Inductive switches on a moving machine watch 2 mm thick steel flags that are fixed to steel beams, and each flag must stand off so that the beam's face is at least 15 mm from the switch, which runs 2.5 mm in front of the flag. This part goes round each M4 x 20 screw, between the beam and a 4.5 mm wide slot or hole in the flag, and must leave the screw at least 4 mm of thread in the beam. It bears the screw's clamping force of up to 4 kN, in a dusty, oily hall. A robot uses 17, one of them under a light cover where the height is free, which makes 3,400 a year.

Two limits set the length. The switch needs 15 - 2 - 2.5 = 10.5 mm or more, and the screw allows 20 - 2 - 4 = 14 mm at most. At 13 mm the beam is 17.5 mm from the switch, and 5 mm of thread still holds.

The outside diameter is 8 mm, so the end bears on both sides of the 4.5 mm slot. A 5 mm bore passes the M4 screw freely. That leaves a ring of 30.6 mm², of which about half bears beside the slot. There 4 kN makes some 260 MPa, just within the 276 MPa that 6061-T6 stands.

Aluminium tube with a 1.5 mm wall already has both diameters, so a saw cut is the only shaping. Anodising protects it.

CAD program (CadQuery, mm):

```python
"""Short spacer."""

import cadquery as cq

SHORT_SPACER = 13
SPACER_D, SPACER_WALL = 8, 1.5

bore = SPACER_D - 2 * SPACER_WALL
outside = SPACER_D
length = SHORT_SPACER

result = cq.Workplane("XY").circle(outside / 2).circle(bore / 2).extrude(length)
```
